This part closes the bottom of a foamed refrigerator door and houses the self-closing mechanism. 3,000 a year.

Datum: the hinge axis at the door's underside; x toward the free edge, heights upward. The door is 597 wide and 43 thick. The axis is 18.5 from its side edge and midway in its thickness. The door's steel skin is 0.6 thick with 2.4 inside corner radii, and foam is poured in above the cap.

- A cam on the axis, 4 to 13.5 high, sweeps 17.3 mm radius toward the door's front and free edge, 13.1 toward the cabinet and 9.5 toward the near side edge.
- A 14 mm square plunger slides along x, pushed by a 13.6 mm spring that ends at x 125 with up to 214 N.
- A flanged hinge bush, 12 mm outside and 9 long, with an 18 x 1 flange, rests on the cam and carries the door's 130 N.
- A steel plate shuts the mechanism in from below, with 4.2 mm tapping screws at x 60 and 250, 11.8 either side of the centreline.

The cap combines a door edge, a bearing seat and a sliding channel, so it is one ABS moulding with 2.5 mm main walls.

A 9 mm rim fits inside the steel skin and locates it for foaming. The floor plate matches the door's outline, with 3 mm corners.

A 19 mm filling hole runs right through the middle of the floor plate, because without it the foam has no way into the assembled door; a plug closes it after foaming.

The plunger's channel is 14.6 wide and 14.5 deep, so it has 0.3 mm play each side at the mouth and, with 0.5° draft, 0.17 mm at the ceiling. The spring's end coil bears on the end wall over about 79 mm², so the pressure is 214 / 79 = 2.7 N/mm², with set foam behind the wall. That load never goes away, so creep there is to be tested.

The cam's chamber is offset toward the door's front, where the lobe sweeps. Above it a 17 mm boss holds the bush in a 12 mm hole, and the bush's flange bears on the chamber's ceiling. Four 8.4 mm bosses with 3.4 mm pilot holes take the plate's screws. Channel, chamber and bosses all open along the mould's axis.

CAD program (FreeCAD, mm):

```python
"""Bottom cap.

The origin is the middle of the door's underside; x runs toward the hinge, whose axis is at HINGE_X, and y toward the cabinet.
CHANNEL_END and the x of CLOSER_SCREWS count from the hinge axis, negative toward the free edge.
"""

import math

import FreeCAD as App
import Part
from FreeCAD import Vector

SIDES = (-1, 1)
DRAFT, WALL = 1, 2.5  # of the mouldings
WIDTH = 597
SKIN = 0.6
CORNER_R = 2.4
HALF = WIDTH / 2
INNER = HALF - SKIN
DOOR_FRONT = -55
DOOR_BACK = -12
DOOR_R = CORNER_R + SKIN
DOOR_D = DOOR_BACK - DOOR_FRONT
HINGE_X = 280
CAP_D = DOOR_D - 2 * SKIN
CAP_RIM = 9
BUSH_D = 12
PLUNGER_S = 14
CHANNEL_H = 14.5
CHANNEL_END = -125
CLOSER_SCREWS = [(x, s * 11.8) for x in (-60, -250) for s in SIDES]


def outline(w, d, r=0, z=0):
    """A rectangle about the z axis, with its corners rounded by r."""
    x, y = w / 2, d / 2
    if not r:
        return Part.makePolygon([Vector(x, y, z), Vector(-x, y, z), Vector(-x, -y, z), Vector(x, -y, z), Vector(x, y, z)])
    a, b = x - r, y - r
    up = Vector(0, 0, 1)
    return Part.Wire([
        Part.makeCircle(r, Vector(a, b, z), up, 0, 90),
        Part.makeLine(Vector(a, y, z), Vector(-a, y, z)),
        Part.makeCircle(r, Vector(-a, b, z), up, 90, 180),
        Part.makeLine(Vector(-x, b, z), Vector(-x, -b, z)),
        Part.makeCircle(r, Vector(-a, -b, z), up, 180, 270),
        Part.makeLine(Vector(-a, -y, z), Vector(a, -y, z)),
        Part.makeCircle(r, Vector(a, -b, z), up, 270, 360),
        Part.makeLine(Vector(x, -b, z), Vector(x, b, z)),
    ])


def block(w, d, h, at=(0, 0, 0), r=0, draft=DRAFT):
    """A drafted block that stands on at and narrows away from it; a negative h hangs down."""
    inset = abs(h) * math.tan(math.radians(draft))
    end = outline(w - 2 * inset, d - 2 * inset, r - inset if r else 0, h)
    return Part.makeLoft([outline(w, d, r), end], True, True).translated(Vector(*at))


def peg(d, h, at=(0, 0, 0), draft=DRAFT):
    """The same, round."""
    return Part.makeCone(d / 2, d / 2 - abs(h) * math.tan(math.radians(draft)), abs(h), Vector(*at), Vector(0, 0, h))


def closer_room(t):
    """The cam's chamber and the plunger's channel, grown by t."""
    return [block(34 + 2 * t, 31.5 + 2 * t, CHANNEL_H + t, (HINGE_X - 2, -2.25, 0), 1 + t),
            block(-CHANNEL_END + 2 * t, PLUNGER_S + 0.6 + 2 * t, CHANNEL_H + t, (HINGE_X + CHANNEL_END / 2, 0, 0), draft=0.5)]


def bottom_cap_form():
    form = Part.Face(outline(WIDTH, DOOR_D, DOOR_R)).extrude(Vector(0, 0, WALL))
    form = form.fuse(block(2 * INNER, CAP_D, CAP_RIM, (0, 0, WALL), CORNER_R, 0.5))  # rim, inside the skin
    form = form.cut(block(2 * INNER - 4, CAP_D - 4, -CAP_RIM, (0, 0, WALL + CAP_RIM), 1))
    parts = [block(1.5, CAP_D - 2, 6, (x, 0, WALL), draft=0.5) for x in (-220, -145, -70, 90)]  # cross ribs
    parts += [*closer_room(WALL), peg(17, 14, (HINGE_X, 0, CHANNEL_H))]
    parts += [peg(8.4, 15, (HINGE_X + x, y, 0)) for x, y in CLOSER_SCREWS]
    return form.fuse(parts).removeSplitter()


cap = bottom_cap_form()
cap = cap.cut([*closer_room(0), peg(19, -3, (0, 0, WALL)),  # the foam's filling hole, right through the floor
               Part.makeCylinder(BUSH_D / 2, 11.5, Vector(HINGE_X, 0, CHANNEL_H))])
cap = cap.cut([peg(3.4, 12.5, (HINGE_X + x, y, 0), 0.5) for x, y in CLOSER_SCREWS])

result = cap.removeSplitter()
Part.show(result)
```
